- Fixes the ankle's roll servo onto the left foot of a small humanoid.
- Datum: the servo's output axis, which runs fore and aft 15 above the foot plate; x points away from the other foot, z forward from the joint's middle.
- Case: x = -10.5 to 30.5, 21 high, back at z = -19. It must go in from above.
- Ears: front face at z = 14, M2.5 threads at x = -14 and 34, 5 above and below the axis.
- Back: M2 threads at x = 22, 5 above and below. An 8 mm boss stands out on the axis.
- Foot plate: M2.5 threads at x = ±12, z = 5 and -10.
- The ankle's fork swings past in front and behind, with its inner faces at z = ±23.
- Torque about the axis: 4.7 N m at stall, and as much about x, from the ankle's pitch servo. Three a year.

The servo can be held at its ears in front and by two threads behind, so I bend a U from 2 mm 5052: a base, a front wall and a rear wall, 55 wide and 24 high. The front wall is cut out over the case's width, which leaves two tabs for the ears. They stand 0.3 mm off, because a bend strays that much and the servo still has to slide down; the screws close the gap.

Behind, an 8.2 slot open at the top lets the boss pass. The rear wall ends at z = -21, and a 1.6 screw head leaves 0.4 mm to the fork.

The base lies 2.5 mm under the case, room for the low heads of the foot's screws. Those stand 24 apart across the axis, so stall pulls with 4.7 / 0.024 = 196 N on a pair, 98 N a screw. Along the axis they stand only 15 apart, so the pitch servo's stall pulls harder: 4.7 / 0.015 = 313 N on a pair, 157 N a screw. On the 3.39 mm² of an M2.5 thread that is 46 MPa, which a stainless screw carries easily.

The model, in FreeCAD:

```python
"""Left foot bracket. In the left roll servo's frame, with Y up: two tabs for the ears, and a rear wall that is slotted for the boss."""

import FreeCAD as App
import Part
from FreeCAD import Vector

SHEET = 2
BEND_R = 2
CORNER_R = 2
CLEAR = {2: 2.2, 2.5: 2.9, 3: 3.4}  # clearance drills, ISO 273
PLAY = 0.2  # round a servo case in its window
BEND_PLAY = 0.3  # what bending strays by: a bracket that slides over or between other parts is so much slacker, and its screws draw it up
CASE_NEAR = -10.5
CASE_FAR = 30.5
CASE_BACK = -19
CASE_MID = (CASE_NEAR + CASE_FAR) / 2
EAR_L = 54
EAR_W = 18
EAR_TOP = 14
EAR_PITCH = 48
ROW = 5
TAB_FACE = EAR_TOP + BEND_PLAY + SHEET  # of a bracket that the servo slides into
EAR_X = (CASE_MID - EAR_PITCH / 2, CASE_MID + EAR_PITCH / 2)
BACK_X = 22  # screws in the back of the case
BOSS_D = 8
CRADLE_BASE = 15
ANKLE_AHEAD = 10  # the roll servo lies ahead of the pitch axis
FOOT_SPOTS = [(x, y) for x in (-12, 12) for y in (-15, 0)]
Y, Z = Vector(0, 1, 0), Vector(0, 0, 1)


def level(spots, z):
    return [(x, y, z) for x, y in spots]


def holes(points, out, d, depth=SHEET):
    """Drills that enter a face that looks toward out."""
    return [Part.makeCylinder(d / 2, depth, Vector(*point), out * -1) for point in points]


def block(xs, ys, zs):
    return Part.makeBox(xs[1] - xs[0], ys[1] - ys[0], zs[1] - zs[0], Vector(xs[0], ys[0], zs[0]))


def rounded_block(xs, ys, zs, r):
    """A block whose two long edges at the low Y side are rounded."""
    shape = block(xs, ys, zs)
    edges = [e for e in shape.Edges if abs(e.CenterOfMass.y - ys[0]) < 0.01 and e.BoundBox.XLength > 1]
    return shape.makeFillet(r, edges)


EAR_SPOTS = [(x, y) for x in EAR_X for y in (-ROW, ROW)]
BACK_SPOTS = [(BACK_X, y) for y in (-ROW, ROW)]

xs, base, top, gap = (CASE_MID - EAR_L / 2 - 0.5, CASE_MID + EAR_L / 2 + 0.5), -CRADLE_BASE, EAR_W / 2, (CASE_NEAR - PLAY, CASE_FAR + PLAY)
rear, ahead = CASE_BACK - SHEET, TAB_FACE

# bent sheet, open toward +Y
outside = rounded_block(xs, (base, top), (rear, ahead), BEND_R + SHEET)
inside = rounded_block((xs[0] - 1, xs[1] + 1), (base + SHEET, top + 1), (rear + SHEET, ahead - SHEET), BEND_R)
part = outside.cut(inside)

# free corners of the tabs and the rear wall
corners = [e for e in part.Edges if abs(e.CenterOfMass.y - top) < 0.01 and abs(e.Length - SHEET) < 0.01]
part = part.makeFillet(CORNER_R, corners)

part = part.cut(block(gap, (base - 1, top + 1), (EAR_TOP - BEND_R - 1, ahead + 1)))

# slot for the boss, open at the top
r = (BOSS_D + PLAY) / 2
a, b = Vector(-r, 0, rear), Vector(r, 0, rear)
c, d = Vector(r, top + 1, rear), Vector(-r, top + 1, rear)
slot = Part.Wire([
    Part.Arc(a, Vector(0, -r, rear), b).toShape(),
    Part.makeLine(b, c),
    Part.makeLine(c, d),
    Part.makeLine(d, a),
])
part = part.cut(Part.Face(slot).extrude(Z * SHEET))

drills = holes(level(EAR_SPOTS, ahead), Z, CLEAR[2.5])
drills += holes(level(BACK_SPOTS, rear), Z * -1, CLEAR[2])
drills += holes([(x, base, -y - ANKLE_AHEAD) for x, y in FOOT_SPOTS], Y * -1, CLEAR[2.5])
for drill in drills:
    part = part.cut(drill)

result = part
Part.show(result)
```
